Datum: the arm's pivot, x rearward, z up.
- Job: a trailing arm that carries a rocking pair of road rollers under a tracked robot.
- Pivot: a 12 mm pin between frame plates 36 apart, in flanged bushes 14 outside, 9 long with a 1 mm flange. On each side a loose sleeve 7.8 long fills the gap from flange to plate.
- Bogie: swings on the same pin and bushes at (120, −40). Its links have curved slots, 22 below that pin, for a 10 mm hardened pin that limits rocking.
- Spring: 32 outside, 23 inside, 95 long as fitted. Its upper seat is at (120, 109).
- Stops: 20 mm rubber-covered posts at (−26.3, 25.9), to be met 4° down, and (76.7, 43.9), to be met 14° up.
- Load: 950 N upward, at worst on one roller, 55 from the bogie's pin when fully rocked; the spring gives 790 N at full lift.
- Grit and water; 160 a year.

The spring stands straight above the bogie's pin and takes most of an even load. The worst case is one roller alone at full lift. It pushes 102 mm behind the bump stop, the spring 34 mm: 950 × 102 − 790 × 34 = 70 N m, or 35 MPa in the arm's 18 by 26 mm section. The bores and stops set the shape, not the stress.

All features lie in one side view, so I laser cut the arm from 6061-T6 plate. It is then faced to 18 mm, since its thickness sets the end float between the sleeves: 36 − 18 − 2 × (1 + 7.8) = 0.4 mm at the pivot. The two 14 mm bores and the 9.97 mm press hole for the rocking pin are reamed in one jig, which keeps them parallel.

The top edge is straight, 14 mm above the pivot. It is the spring's seat and also meets both posts; a tail runs forward to x = −36 for the rebound post. A tab 10 mm wide and 8 mm high centres the spring: across its corners it measures 20.6 mm, inside the coil's 23. A nose reaches down to carry the rocking pin.

The part in CadQuery (millimetres):

```python
"""Suspension arm, lying on its side: the pivot's axis is z, x points rearward, and y is the brief's z."""

import cadquery as cq

ARM_L = 120
ARM_DROP = 40
ARM_HALF = 14
ARM_TAIL = 36
ARM_T = 18
ARM_NOSE_R = 12
ARM_TAB = (10, 8)
BUSH = (12, 14, 9, 20, 1)  # bore, outside, length, flange, its thickness
SPRING_D = 32
ROCK_PIN_HOLE = 9.97
ROCK_PIN_AT = 22


def outline(points):
    """A sketch through (x, y, corner radius)."""
    corners = [p[:2] for p in points]
    shape = cq.Sketch().polygon(corners + corners[:1])
    for x, y, r in points:
        if r:
            shape = shape.reset().vertices(cq.selectors.NearestToPointSelector((x, y, 0))).fillet(r)
    return shape.reset()


tab, high = ARM_TAB[0] / 2, ARM_HALF + ARM_TAB[1]
low, back = -ARM_DROP - ROCK_PIN_AT - ARM_NOSE_R, ARM_L + SPRING_D / 2 + 2
arm = (
    cq.Workplane("XY")
    .placeSketch(outline([
        (-ARM_TAIL, ARM_HALF, 3),
        (-ARM_TAIL, 0, 6),
        (-12, -ARM_HALF - 2, 15),
        (ARM_L - 30, -ARM_HALF + 2, 14),
        (ARM_L - ARM_NOSE_R - 4, -ARM_DROP, 20),
        (ARM_L - ARM_NOSE_R, low, 10),
        (ARM_L + ARM_NOSE_R, low, 10),
        (back, -ARM_DROP, 20),
        (back, ARM_HALF, 1),
        (ARM_L + tab, ARM_HALF, 0),
        (ARM_L + tab, high, 2),
        (ARM_L - tab, high, 2),
        (ARM_L - tab, ARM_HALF, 0),
    ]))
    .extrude(ARM_T)
    .faces(">Z")
    .workplane(origin=(0, 0, ARM_T))
    .pushPoints([(0, 0), (ARM_L, -ARM_DROP)])
    .hole(BUSH[1])
    .faces(">Z")
    .workplane(origin=(0, 0, ARM_T))
    .pushPoints([(ARM_L, -ARM_DROP - ROCK_PIN_AT)])
    .hole(ROCK_PIN_HOLE)
)

result = arm
```
